Background: a two-stage lifting mast has a fixed outer frame, and rollers on the moving inner frame run inside its uprights. Design the right-hand one. Heights are in mm from its foot, which is welded to a base plate.

- Rollers: 89.4 diameter (graded in 0.5 steps), 28 wide, entering from the truck's middle. Their mid-plane is 47 inside the upright's outer face.
- At full lift they stand at 1441 and 1885 and press with 13.7 kN each, in opposite directions along the truck.
- Bending moment below the rollers: 6.1 kN m.
- The moving top plate comes down to 1932.
- Front face, M6 for covers and conduit, 22 inside the outer face: 730, 1360, 1456, 1850.
- Front face, limit switch, 25 inside the outer face: nose of 12 at 1640, M5 screws 18 above and below.
- Rear face, M6 for covers, 22 inside the outer face: 105, 605, 1205, 1805.

One per truck, 150 trucks a year.

The rollers need two parallel tracks joined by a web, which is a channel open toward the middle. Rolled mast channel in S355 is sold in this form. It is sawn to length and drilled; graded rollers take up the track's tolerance.

The section is 120 × 70 mm and 15 mm thick, leaving a 90 mm track. Its section modulus is about 112,000 mm³, so 6.1 kN m gives 54 MPa, or about 58 MPa at an M6 hole.

The flange is worked harder locally. The roller presses 32 mm from the web. Near the top end about 77 mm of flange length shares the load, which gives roughly 152 MPa. That settles the 15 mm thickness.

The upright is 1930 mm long. At full lift the upper roller is still wholly inside the track, and the lowered top plate clears the end by 2 mm. The screw holes lie near the web, outside the rollers' path. The switch looks through a 13 mm hole, also beside that path.

The model, in CadQuery:

```python
"""Right outer upright, drawn in its place on the truck: x = 0 is the truck's middle, and z is the height above the floor, so the foot is at z = 95."""

import cadquery as cq

SIDES = (1, -1)
BASE = (80, 95)
MAST_BACK, MAST_TOP, CHANNEL, CHANNEL_T = 190, 2025, 120, 15
OUTER_X, OUTER_Y = (253, 323), 70
FIX_X, COVER_SCREW_Z, TAB_Z, CLIP_Z, CLIP_SCREWS = 301, (200, 700, 1300, 1900), (825, 1945), 1503, 48
SWITCH_X = 298
SWITCH_Z = 1735
SWITCH_SCREWS = 18


def hand(piece, side):
    """A piece is drawn for the left side; the right one is its mirror image."""
    return piece.mirror("YZ") if side < 0 else piece


def channel(xs, front, zs):
    """Mast profile, open toward the middle. It is sold with its track sized to +-0.5, and the rollers are graded to suit."""
    back = front + CHANNEL
    web = xs[1] - CHANNEL_T
    return (
        cq.Workplane("XY", origin=(0, 0, zs[0]))
        .polyline([
            (xs[0], front),
            (xs[1], front),
            (xs[1], back),
            (xs[0], back),
            (xs[0], back - CHANNEL_T),
            (web, back - CHANNEL_T),
            (web, front + CHANNEL_T),
            (xs[0], front + CHANNEL_T),
        ])
        .close()
        .extrude(zs[1] - zs[0])
    )


side = -1

front_face = cq.Workplane("XZ", origin=(0, OUTER_Y, 0))
back_face = cq.Workplane("XZ", origin=(0, MAST_BACK, 0))

part = (
    channel(OUTER_X, OUTER_Y, (BASE[1], MAST_TOP))
    .copyWorkplane(front_face)
    .pushPoints([(FIX_X, z) for z in (*TAB_Z, CLIP_Z - CLIP_SCREWS, CLIP_Z + CLIP_SCREWS)])
    .circle(6 / 2)
    .cutBlind(-CHANNEL_T)
    .copyWorkplane(front_face)
    .pushPoints([(SWITCH_X, SWITCH_Z + s * SWITCH_SCREWS) for s in SIDES])
    .circle(5 / 2)
    .cutBlind(-CHANNEL_T)
    .copyWorkplane(front_face)
    .pushPoints([(SWITCH_X, SWITCH_Z)])
    .circle(13 / 2)
    .cutBlind(-CHANNEL_T)
    .copyWorkplane(back_face)
    .pushPoints([(FIX_X, z) for z in COVER_SCREW_Z])
    .circle(6 / 2)
    .cutBlind(CHANNEL_T)
)

result = hand(part, side)
```
